This part joins a juicer's drive shaft to its removable reaming cones. Datum: top end of the shaft at rest, z up.

- Shaft: 5 mm knurled down to z −8, widening to 5.9 at z −9.3.
- Cone: lifts off upwards. Hexagon socket, 10.2 across flats at its mouth and narrowing by 0.6° a side; its end face, 15 mm across, must rest at z −23.3.
- Bearing tower below, standing still: neck 11.1 to 11.6 mm across from z −30.3 to −52.3, then widening to 18.4 at z −56.3. Shaft and spindle sink 3 mm over it.
- Juice may drip from above and must not reach the bearing in the neck's top.
- The jug's tube, 28.2 mm bore, lifts off over the part.
- Loads: 150 N down, up to 15° askew; 1.2 N m either way.
- Wet with citrus juice, wiped clean. 200,000 a year.

Torque, press and drip protection meet here, in a part that stays wet. Acetal suits it: it takes a press fit on the knurl and hardly swells in juice. It is moulded as a hollow column with a skirt.

The upper part is a hexagon, 10 mm across flats with the socket's taper, so the cone drops on with 0.1 mm a side. The cone rests on the shoulder below it.

Inside, a 4.92 mm bore grips the knurl over 7.7 mm. The shaft's end bears on a closed top 2.2 mm thick. In shear that sees 150 / (π × 4.9 × 2.2) = 4.4 MPa.

The column covers the tower's neck and keeps 2 mm above it at full stroke. Its skirt flares to 26 mm and reaches down to z −53.8, so drips fall well outside the neck, yet the jug's tube still passes over it.

The part in CadQuery (millimetres):

```python
"""Spindle. Here z runs up from the skirt's lower edge, 53.8 mm below the brief's datum."""

from math import cos, radians, tan
import cadquery as cq

DRAFT = 0.6
WALL = 2
Z_SPINDLE = 112.5
STROKE = 3
Z_STAGE = 10.5
SWITCH_H = 15.9
BUTTON_H = 2.8
HINGE_X = 40
PAD_L = 8
PAD_T = 3
TIP_D = 4
LEAF_GAP = 1.2
Z_LEVER = Z_STAGE + SWITCH_H + BUTTON_H + LEAF_GAP
LEVER_SLOPE = STROKE / (HINGE_X + TIP_D / 2)
Z_SHAFT = Z_LEVER + PAD_T - (PAD_L - TIP_D) / 2 * LEVER_SLOPE
BUSH_BORE = 6
SHAFT_D, SHAFT_L = BUSH_BORE - 0.1, 133
TOP_SEAT_D = 5
TOP_SEAT_L = 8
GRIP = 0.08
SKIRT_R, SKIRT_H, COLUMN_R, COLUMN_H = 13, 6.5, 8.5, 30.5
HEX_AF = 10
HEX_H = 25.5


def lean(height, angle=DRAFT):
    return abs(height) * tan(radians(angle))


def outline(*corners):
    """A sketch through corners (u, v) or (u, v, radius)."""
    points = [c[:2] for c in corners]
    sketch = cq.Sketch().polygon(points + points[:1])
    for u, v, radius in (c for c in corners if len(c) == 3):
        sketch = sketch.reset().vertices(cq.selectors.NearestToPointSelector((u, v, 0))).fillet(radius)
    return sketch.reset()


def hexagon(across, root, tip):
    """A drafted hexagon along z, so far across flats at its root."""
    return (
        cq.Workplane("XY")
        .workplane(offset=root)
        .polygon(6, across / cos(radians(30)))
        .extrude(tip - root, taper=DRAFT)
    )


floor, ceiling = Z_SHAFT + SHAFT_L - Z_SPINDLE, COLUMN_H - 2
body, bore, step = SHAFT_D / 2, (TOP_SEAT_D - GRIP) / 2, floor - TOP_SEAT_L + 0.3

outside = outline(
    (0, 0),
    (SKIRT_R, 0),
    (SKIRT_R, 0.5),
    (COLUMN_R, SKIRT_H + 0.5, 3),
    (COLUMN_R - lean(COLUMN_H - SKIRT_H), COLUMN_H, 0.5),
    (0, COLUMN_H),
)
inside = outline(
    (0, 0),
    (SKIRT_R - WALL, 0),
    (COLUMN_R - WALL, SKIRT_H - 0.3, 3),
    (COLUMN_R - WALL - lean(ceiling - SKIRT_H), ceiling, 0.8),
    (body + lean(step - ceiling), ceiling),
    (body, step - 1.3),
    (bore, step),
    (bore, floor),
    (0, floor),
)

spindle = (
    cq.Workplane("XZ")
    .placeSketch(outside)
    .revolve(360, (0, 0, 0), (0, 1, 0))
    .union(hexagon(HEX_AF, COLUMN_H, COLUMN_H + HEX_H))
    .faces(">Z")
    .edges()
    .chamfer(0.8)
    .cut(cq.Workplane("XZ").placeSketch(inside).revolve(360, (0, 0, 0), (0, 1, 0)))
)

result = spindle
```
